An underwater cleaning robot is too heavy at its front. Two free bays, one on each side between a sealed box and the hull wall, can hold buoyancy.

Sizes are from the robot's middle plane (y), the front axle (x) and the ground (z):
- Hull wall, inner face: y = 145.5 at z = 23.5, leaning out 1 degree up to about z = 110; above that the hull flares outward. The part is fixed to this face.
- Box wall: y = 118 at the top, leaning away; screw heads reach y = 118.7 and x = 37.6, at z = 85 and 106.
- A shaft housing ends at x = 35.3; a cable passes from x = 116.
- Another foam float, under the box, reaches into the bay up to x = 38.5, y = 141 and z = 72.5.
- Floor ribs end at z = 23.5; screw bosses begin at z = 166.
- Net lift of at least 2 N per bay.
- 5 m of chlorinated or salt water, for years.
- 10,000 a year, preferably one shape for both sides.

Lift comes from volume, so the part fills the bay. I choose closed-cell foam of 100 g/l, which needs no sealed shell, expanded in a shut mould that gives the finished shape.

The block is 76 × 29.5 mm at its top and 141.5 mm high. All four sides taper by 1 degree. The outer face therefore lies flat on the leaning part of the hull wall for gluing, and the same taper releases the block from its mould. Upright corners have a 6 mm radius at the top and 3.5 mm at the foot.

It runs from x = 38 to 114, clear of the shaft housing at one end and 2 mm from the cable at the other. At z = 72.5 its front face, at x = 39.6, leaves 1.1 mm to the float under the box; 1 mm further forward it would leave only 0.1 mm, less than moulded foam holds. It must go in after the other float, which its wider top overhangs by 0.5 mm. Its foot stands on the floor ribs, and its top stays 1 mm under the screw bosses.

The volume is about 0.277 l, so the net lift is 0.277 × (1 − 0.1) × 9.81 = 2.4 N. Since both long sides taper alike, the same block fits left and right.

The part in CadQuery (millimetres):

```python
"""Side float."""

import math
import cadquery as cq

big_wall = 3.5
draft = 1
floor_z, rim_z, chassis_half = 12, 136, 151
rib_h = 8
side_float_x, side_float_y, side_float_z = (38, 114), 118.5, 165  # goes in after the float under the box, which its top overhangs


def tan(degrees):
    return math.tan(math.radians(degrees))


def chassis_side(z):
    return chassis_half - (rim_z - z) * tan(draft)


side_float_out = chassis_side(side_float_z) - big_wall

# The top outline, drawn downwards; it narrows on the way by the draft angle.
outline = (
    cq.Sketch()
    .rect(side_float_x[1] - side_float_x[0], side_float_out - side_float_y)
    .vertices()
    .fillet(6)
)
top = cq.Plane(
    origin=(sum(side_float_x) / 2, (side_float_y + side_float_out) / 2, side_float_z),
    xDir=(1, 0, 0),
    normal=(0, 0, -1),
)
foam = (
    cq.Workplane(top)
    .placeSketch(outline)
    .extrude(side_float_z - (floor_z + big_wall + rib_h), taper=draft)
)

result = foam
```
